- Closes the underside of a pump head, holds two valve gaskets and guides the valves in.
- Datum: the head's flat mouth, 31 x 18 mm with 8 mm corners; heights run into the head, x from midway between the ports.
- Ports: Presta, 6 mm stem, at x = -6.5 mm; Schrader, 7.7 mm stem, at x = 6.5 mm.
- Gaskets: 10 and 11 mm across, 9 mm long, feet at 0.3 mm. When squeezed they swell hard against whatever surrounds them.
- Two rams, 9.7 and 10.7 mm across, press on them from 9.1 mm up and move 2 mm down. They need guiding.
- Head cavity: two round bores, at least 12.2 and 13.2 mm across, joined by a slot at least 7.2 mm wide.
- The gaskets push the part off the head with 220 N.
- Riders remove it with a small screwdriver to change gaskets.
- 100,000 a year; mud and rain.

Swelling gaskets need a firm wall, yet the head's bores leave little room for one. I use a twin cup with walls of about 1 mm that fits the bores within 0.2 mm a side, so the head backs it up. The cup is 10.3 mm high, 1.2 mm above the waiting rams, and guides them all the way.

Two countersunk ST2.2 tapping screws hold it, with 110 N on each. They sit at x = -0.3 mm, 5.8 mm either side of the centre line. There their axes lie about 2.3 mm from each of the two unequal cups.

The rim is 1.7 mm thick and follows the head's outline. The valve holes are 0.6 mm wider than the stems and countersunk, so a valve finds its way in.

PA6-GF30 gives the thin cup its stiffness. A two-plate mould parted at the rim makes it, with cup and wells formed by the core.

The model, in CadQuery:

```python
"""Retainer."""

import cadquery as cq

DRAFT = 0.6
HEAD_L = 31
MOUTH_Y = -22
PORT_X = 6.5
HEAD_W, HEAD_R = 18, 8
FIXING_X = -0.3
FIXING_Z = 5.8
FIXING_D = 2.2
FIXING_HEAD = 3.8
RIM_T = 1.7
PRESTA, SCHRADER = 6, 7.7  # valve stems to ISO 4570
PRESTA_D = 10
SCHRADER_D = 11
GASKET_L = 9
WELL_FLOOR = 0.3
CUP_T = 1.1
GASKET_Y = MOUTH_Y + WELL_FLOOR
RAM_Y = GASKET_Y + GASKET_L - 0.2  # the gaskets press lightly even when unlocked
WEB_W = 6.7


def turned(x, *outline):
    """Revolves an outline of (place, diameter) points about the axis of the port at x."""
    return (
        cq.Workplane("XY", origin=(x, 0, 0))
        .polyline([(d / 2, y) for y, d in outline])
        .close()
        .revolve(360, (0, 0, 0), (0, 1, 0))
    )


high = RAM_Y + 1.2 - MOUTH_Y
ports = ((-PORT_X, PRESTA, PRESTA_D), (PORT_X, SCHRADER, SCHRADER_D))
retainer = (
    cq.Workplane("XZ")
    .rect(HEAD_L, HEAD_W)
    .extrude(RIM_T)
    .edges("|Y")
    .fillet(HEAD_R)
    .faces("<Y")
    .chamfer(1.2)
)

# Twin cup for the gaskets, and holes for two countersunk screws
web = cq.Workplane("ZX").rect(WEB_W, 2 * PORT_X).extrude(high, taper=DRAFT)
retainer = retainer.union(web)
for x, stem, d in ports:
    retainer = retainer.union(
        turned(x, (0, 0), (0, d + 2 * CUP_T + 0.1), (high, d + 2 * CUP_T - 0.1), (high, 0))
    )
underside = cq.Workplane("XZ", origin=(0, -RIM_T, 0))
for x, stem, d in ports:
    retainer = (
        retainer.cut(turned(x, (WELL_FLOOR, 0), (WELL_FLOOR, d + 0.05), (high, d + 0.25), (high, 0)))
        .copyWorkplane(underside)
        .pushPoints([(x, 0)])
        .cskHole(stem + 0.6, stem + 1.8, 90, depth=3)
    )
retainer = (
    retainer.copyWorkplane(underside)
    .pushPoints([(FIXING_X, -FIXING_Z), (FIXING_X, FIXING_Z)])
    .cskHole(FIXING_D + 0.2, FIXING_HEAD, 90, depth=RIM_T)
)

result = retainer
```
